Under the table of a scissor lift, two arm ends slide along a pair of rails, and one cross piece joins them to the rails' carriages. Take the arms' pivot axis as datum: the arms' inner faces stand 80.5 mm either side of the middle, with 3.2 mm needed beside each for bush flange, shim and play, and 20 mm pins enter from outside and must not turn in this piece. The carriages sit with their faces 14 mm above the axis, centred 58 mm either side and 31 mm in front of it, each with four M4 threads, 5 mm deep, on a 26 mm square. The table presses down with up to 1.8 kN in use, and with up to 2.9 kN if it is blocked on its way up. Yearly need: 200.

Pins and carriage faces must be parallel to each other, so I mill the bar from one block. Aluminium 6061-T6 is ample: even if one pin took all 2.9 kN, with its arm bearing 8 mm outside the lug, it would press on the lug's mouth with under 40 MPa, and the alloy yields at 240 MPa.

The bar is 154.6 mm wide, which leaves the 3.2 mm at each arm. A 40 mm deep bridge lies under the carriages, from 12 to 52 mm in front of the axis. Two lugs, 30 mm wide, reach back from it, to 20 mm past the axis. The pins stand 31 mm behind the carriages' middle, so the load also twists the pair with 56 N m in use, and with 90 N m if the table is blocked.

Both 20 mm seats are bored in one line and chamfered. An M6 set screw from each lug's end holds the pin. The bar is 31 mm high, so M4 × 35 screws from below reach 4 mm into the carriages. Corners of 9 mm radius join lugs and bridge.

The model, in build123d:

```python
"""Upper bar."""

import math
from build123d import *

PIN_D = 20
ARM_BUSH = (20, 23, 11.5, 30, 1.5)
SIDE_PLAY, INNER_X, SHIM = 0.2, 80.5, (20, 28, 1.5)  # DIN 988, picked from 0.3 to 2.5 at each bush: they take up plate tolerance and weld pull
SIDE_GAP = ARM_BUSH[4] + SHIM[2] + SIDE_PLAY
INNER_LUG = INNER_X - SIDE_GAP
LUG_W, LUG_END, LUG_R, POCKET_R = 30, 20, 6, 9
RAIL_X = 58
CARRIAGE_Y, CARRIAGE_PITCH = -31, 26
CARRIAGE_SCREWS = [(x + u * CARRIAGE_PITCH / 2, CARRIAGE_Y + v * CARRIAGE_PITCH / 2) for x in (-RAIL_X, RAIL_X) for u in (-1, 1) for v in (-1, 1)]
BRIDGE = (-52, -12)  # its front and back, from the pins' axis
UPPER_BAR_Z = (-17, 14)
CLEARANCE = {3: 3.4, 4: 4.5, 5: 5.5, 6: 6.6, 8: 9}
EDGE = 0.5
HIGH = (Align.CENTER, Align.CENTER, Align.MAX)
CUT = Mode.SUBTRACT
UP = (0, 0, 1)
RIGHT = (1, 0, 0)
SIDES = (-1, 1)


def on(point, z_dir, x_dir=None):
    """The place at a point whose z axis looks along z_dir."""
    return Location(Plane(point, x_dir=x_dir, z_dir=z_dir))


def drilled(places, d, depth):
    with Locations(*places):
        Cylinder(d / 2, depth, align=HIGH, mode=CUT)


def lead_in(places, d):
    """Chamfers the mouths of bores."""
    with Locations(*places):
        Cone(d / 2 - EDGE, d / 2 + EDGE, 2 * EDGE, align=HIGH, mode=CUT)


def bar_outline(half, bridge):
    """A bridge with a lug at each end that reaches past the pins' axis, y = 0."""
    near, far = sorted(bridge, key=abs)
    end, inner = math.copysign(LUG_END, -near), half - LUG_W
    points = [(-half, far), (half, far), (half, end), (inner, end), (inner, near), (-inner, near), (-inner, end), (-half, end)]
    with BuildSketch() as outline:
        Polygon(*points[:: 1 if far < 0 else -1], align=None)
        fillet([v for v in outline.vertices() if abs(v.Y - near) > 1], LUG_R / 2)
        fillet([v for v in outline.vertices() if abs(v.Y - near) < 1], POCKET_R)
    return outline.sketch


def lug_ends(half, way):
    """Where the pins' set screws enter."""
    return [on((s * (half - LUG_W / 2), way * LUG_END, 0), (0, way, 0)) for s in SIDES]


def pin_seats(half, way):
    drilled([on((half, 0, 0), RIGHT)], PIN_D, 2 * half)
    lead_in([on((s * half, 0, 0), (s, 0, 0)) for s in SIDES], PIN_D)
    drilled(lug_ends(half, way), 6, LUG_END)


low, high = UPPER_BAR_Z
with BuildPart() as bar:
    extrude(Plane.XY.offset(low) * bar_outline(INNER_LUG, BRIDGE), high - low, dir=UP)
    pin_seats(INNER_LUG, 1)
    drilled([(x, y, high) for x, y in CARRIAGE_SCREWS], CLEARANCE[4], high - low)

result = bar.part
```
